Design the support that holds a rider's joystick in front of the left hand. It mounts on the inner face of the seat's left side frame, a 6 mm upright plate.

Datum: the lowest fixing hole, on that inner face. The frame has three 4.5 mm holes at 0/0, 35 forward/36 up and 68 forward/67 up, and a 10 mm lead hole at 42 forward/67 up.

The joystick body is 24 mm across and 18 mm deep. The centre of its rim lies 86 forward, 170 up and 24 inward. Its axis points backwards, 24 degrees above level. A 3 mm lead must run hidden from it to the lead hole.

The rider's thigh leaves only 20 mm from the frame below 75 mm up. Riders will haul on the top: allow 250 N rearwards at 216 up, 24 inward. It is used outdoors. We need two a year.

The thigh sets the lower half and the joystick the upper half, so I change the section between them. Below, the arm is a flat blade 16 mm thick. Above, it widens to 48 mm and is hollow, with 4 mm side walls and 6 mm edges.

The pull gives 250 N × 149 mm = 37 N m at the upper screw. On a blade 16 mm thick and about 53 mm wide that is 5 MPa over the full section. Rounding and holes raise it, but PA12 at some 45 MPa has ample margin.

Printing in nylon powder suits two a year and makes the hidden lead passage possible: a 9 mm bore climbs inside the blade from the lead hole to the hollow. The joystick sits in a 24.1 mm socket that opens into the same hollow, so powder can leave at both ends. Three 3.3 mm pilots, 14 mm deep, take thread-forming screws from outside the frame. Square edges on the blade, 16 mm out from the frame, would chafe or bruise the rider's thigh; they need at least 3 mm of rounding, and so do those of the slope above. I therefore shape the blade and the slope first, with a 15 mm bend at the slope's top, and then round the arm's edges on both sides to 6 mm from end to end. That leaves 4 mm of flat on the blade's 16 mm edge, where 8 mm a side would leave none. The arm is painted.

The part in CadQuery (millimetres):

```python
"""Control arm, drawn where it sits in the robot: +x is rearwards, +y inward from the left frame, +z up.

The brief's datum, the lowest fixing hole on the frame's inner face, lies at (-20, -208, 695).
"""

import math
import cadquery as cq

PLUS_Y = (0, 1, 0)
TAPPING_PILOT = {2.9: 2.3, 4.2: 3.3}

FRAME_IN = 208
CONTROL_Y, CONTROL_EDGE = (-FRAME_IN, -160), 6
CONTROL_FOOT, CONTROL_TAPER = 16, (780, 812)  # beside the rider's thigh the arm is a flat blade
CONTROL_OUTLINE = [(-198, 926, 12), (-168, 840, 150), (-100, 755, 60), (-24, 673, 12), (11, 703, 12), (-88, 825, 150), (-133, 927, 12)]
CONTROL_SCREWS, CONTROL_LEAD, CONTROL_LEAD_D = [(-20, 695), (-55, 731), (-88, 762)], (-62, 762), 10
STICK_AT = (-105.6, -184, 865)
STICK_RISE = 24


def outline(sketch, corners):
    """A closed outline through (x, y, corner radius), drawn on the given workplane."""
    points, arcs = [cq.Vector(x, y) for x, y, _ in corners], []
    for a, b, c, (_, _, r) in zip([points[-1], *points], points, [*points[1:], points[0]], corners):
        u, v = (a - b).normalized(), (c - b).normalized()
        half = u.getAngle(v) / 2
        arcs.append((b + u * (r / math.tan(half)), b + (u + v).normalized() * (r / math.sin(half) - r), b + v * (r / math.tan(half)), r))
    sketch = sketch.moveTo(arcs[-1][2].x, arcs[-1][2].y)
    for start, middle, end, r in arcs:
        sketch = sketch.lineTo(start.x, start.y)
        if r:
            sketch = sketch.threePointArc((middle.x, middle.y), (end.x, end.y))
    return sketch.close()


def side(y):
    """The workplane of a side view, drawn in (x, height), at y."""
    return cq.Workplane("XZ", origin=(0, y, 0))


STICK_WAY = (math.cos(math.radians(STICK_RISE)), 0, math.sin(math.radians(STICK_RISE)))
STICK = cq.Workplane(cq.Plane(STICK_AT, PLUS_Y, STICK_WAY))

y0, y1 = CONTROL_Y
(low, high), blade, (x, z) = CONTROL_TAPER, y0 + CONTROL_FOOT, CONTROL_LEAD

end_view = outline(
    cq.Workplane("YZ", origin=(-200, 0, 0)),
    [(y0 - 10, 660, 0), (blade, 660, 0), (blade, low, 20), (y1, high, 15), (y1, 940, 0), (y0 - 10, 940, 0)],
).extrude(220)
part = outline(side(y0), CONTROL_OUTLINE).extrude(-(y1 + 10 - y0)).intersect(end_view)

# The rider's side has one smooth edge: from its top the rounding runs on down the slope and round the blade.
part = part.edges("<Y").add(part.faces(">Y").edges(">Z")).fillet(CONTROL_EDGE)

above = cq.Workplane("XY", origin=(0, 0, high + 6)).rect(600, 600).extrude(200)
hollow = outline(side(y0 + 4), CONTROL_OUTLINE).offset2D(-6).extrude(-(y1 - y0 - 8)).intersect(above)
part = part.cut(hollow)

screws = side(y0).pushPoints(CONTROL_SCREWS).circle(TAPPING_PILOT[4.2] / 2).extrude(-14)
lead_entry = side(y0).pushPoints([CONTROL_LEAD]).circle(CONTROL_LEAD_D / 2).extrude(-12.5)
lead_way = cq.Workplane(cq.Plane((x, y0 + 7.5, z), PLUS_Y, (-1, 0, 1.1))).circle(9 / 2).extrude(85)
part = part.cut(screws).cut(lead_entry).cut(lead_way)

part = part.union(STICK.workplane(offset=-2).circle(30 / 2).extrude(-16))
part = part.cut(STICK.workplane(offset=1).circle(24.1 / 2).extrude(-20))

result = part
```
